We need the seal that closes the gap under the wall behind a sweeper's brush roller, so that dust stays in the brush tunnel. Heights are from the floor, x from the machine's middle.

The wall's lower edge is 35 mm up. Its front face has three M4 threads at x = -170, 0 and 170, 46 mm up. An aluminium clamping strip, 410 × 16 mm and 2 mm thick, is centred on them and presses your part to the wall. The tunnel's side plates stand 420 mm apart. Below 60 mm height there is at least 12 mm between wall and bristles.

The floor is rough concrete with joints, grit and stray nails, crossed at 1 km/h forwards and backwards. Ten a year.

The seal must stop dust yet give way to a nail, so it is a plain flap of 3 mm nitrile rubber, cut from sheet.

It is 410 mm wide, like the clamping strip, which leaves 5 mm to each side plate so that it never rubs there. Its lower edge hangs 2 mm above the floor: close enough to hold back most dust, without dragging all night. The 33 mm below the wall's edge are free to bend either way when it meets a ridge or the robot reverses.

The top edge is at 56 mm, 2 mm above the strip, so the strip grips rubber over its whole height. Three 4.5 mm holes take the M4 screws. With 5 mm of rubber and strip in front of the wall, the bristles stay clear.

The model, in build123d:

```python
"""Rear skirt, drawn lying flat: x runs from the machine's middle, y is the height above the floor, and z = 0 is the face against the wall."""

from build123d import *

CLEAR = {3: 3.4, 4: 4.5, 5: 5.5, 6: 6.6, 8: 9}  # ISO 273 clearance holes
SKIRT_T = 3
SKIRT_Z = (2, 56)
SKIRT_SCREW_Z = 46
CROSS_SKIRT_W, CROSS_SKIRT_HOLES = 410, (-170, 0, 170)
Z = Vector(0, 0, 1)


def at(point, axis=Z, x_way=None):
    """A place whose z runs along axis, and whose x along x_way."""
    return Location(Plane(origin=point, z_dir=axis, x_dir=x_way))


def outline(points, radius=0):
    """A sketch through the corners, rounded by radius."""
    area = sum(a[0] * b[1] - a[1] * b[0] for a, b in zip(points, [*points[1:], points[0]]))
    with BuildSketch() as sketch:
        Polygon(*(points if area > 0 else points[::-1]), align=None)
        if radius:
            fillet(sketch.vertices(), radius)
    return sketch.sketch


def window(u, v, radius=0):
    """A rectangular sketch between two u and two v."""
    return outline([(u[0], v[0]), (u[1], v[0]), (u[1], v[1]), (u[0], v[1])], radius)


def upward(section, z0, z1, mode=Mode.ADD):
    """Extrudes a section in x and y from z0 to z1."""
    extrude(Plane.XY.offset(z0) * section, amount=z1 - z0, dir=Z, mode=mode)


def drill(points, axis, diameter, depth=6):
    """Holes through a wall, to depth each way from the points."""
    with Locations(*[at(p, axis) for p in points]):
        Cylinder(diameter / 2, 2 * depth, mode=Mode.SUBTRACT)


width = CROSS_SKIRT_W
holes = CROSS_SKIRT_HOLES

with BuildPart() as rubber:
    upward(window((-width / 2, width / 2), SKIRT_Z), 0, SKIRT_T)
    drill([(x, SKIRT_SCREW_Z, 0) for x in holes], Z, CLEAR[4])

result = rubber.part
```
